A classroom robot car needs a support that holds its distance sensor upright at the nose, without hiding the wiring behind it. Measured from the deck's top face and the midpoint between two 4.1 mm holes in the deck, 8 mm to either side, the sensor board's front face stands 11.8 mm to the rear and has two 4.1 mm holes 12.15 mm up, also 8 mm to either side; screw heads on the deck leave 26 mm of width, and the sensor's cans begin 27.7 mm up. Pupils will knock the cans fore and aft with about 5 N, 36 mm above the deck, and 3,000 supports are needed a year for indoor use.

Two faces at right angles, each with two holes, call for a plain angle. Clear acrylic keeps the wiring in view. Cut flat by laser and bent hot over a form, it needs no mould at 3,000 a year.

The sheet is 3 mm thick and the angle 23 mm wide, which clears the screw heads. The knock is worst across the lower holes, where 14.8 mm of width is left: 5 N × 36 mm on a modulus of 22 mm³ gives about 8 MPa.

The inside of the bend has a radius of one thickness, 3 mm, so that the sheet does not crack. The faces are 16.3 and 16.5 mm long, enough to put all four holes on flat material beyond the bend. The holes are 4.1 mm, for push rivets. Only 1.45 mm of sheet remains between each hole and the side edge, which is the place to watch. The free corners are rounded to 4 mm for pupils' fingers.

CAD program (build123d, mm):

```python
"""Ranger bracket. An angle bent hot; the origin lies under its back face."""

from build123d import *

SHEET = 3  # cast acrylic
RIVET_HOLE = 4.1
TYRE_R = 33
CASE_H = 22.5
DECK_Z = TYRE_R + CASE_H / 2
DECK_TOP = DECK_Z + SHEET
RIVET_X, RIVET_Y = 8, -105.5
ANGLE_W, ANGLE_FRONT, ANGLE_BACK, ANGLE_H, ANGLE_CORNER = 23, -110, -93.7, 16.5, 4  # ranger bracket
ANGLE_BEND = 3  # one thickness
RANGER_Z = 83
TAB_DROP = 23.6


def both(x, y):
    return [(x, y), (-x, y)]


foot = ANGLE_FRONT - ANGLE_BACK
with BuildPart() as angle:
    with BuildSketch(Plane.YZ) as side:
        Polygon((foot, 0), (0, 0), (0, ANGLE_H), (-SHEET, ANGLE_H), (-SHEET, SHEET), (foot, SHEET), align=None)
        fillet(side.vertices().sort_by_distance((0, 0, 0))[0], ANGLE_BEND + SHEET)
        fillet(side.vertices().sort_by_distance((-SHEET, SHEET, 0))[0], ANGLE_BEND)
    extrude(amount=ANGLE_W / 2, both=True)
    fillet(angle.edges().filter_by(Axis.Z).group_by(Axis.Y)[0] + angle.edges().filter_by(Axis.Y).group_by(Axis.Z)[-1], ANGLE_CORNER)
    with Locations(*both(RIVET_X, RIVET_Y - ANGLE_BACK)):
        Hole(RIVET_HOLE / 2)
    with Locations(Plane.XZ):
        with Locations(*both(RIVET_X, RANGER_Z - TAB_DROP - DECK_TOP)):
            Hole(RIVET_HOLE / 2)

result = angle.part
```
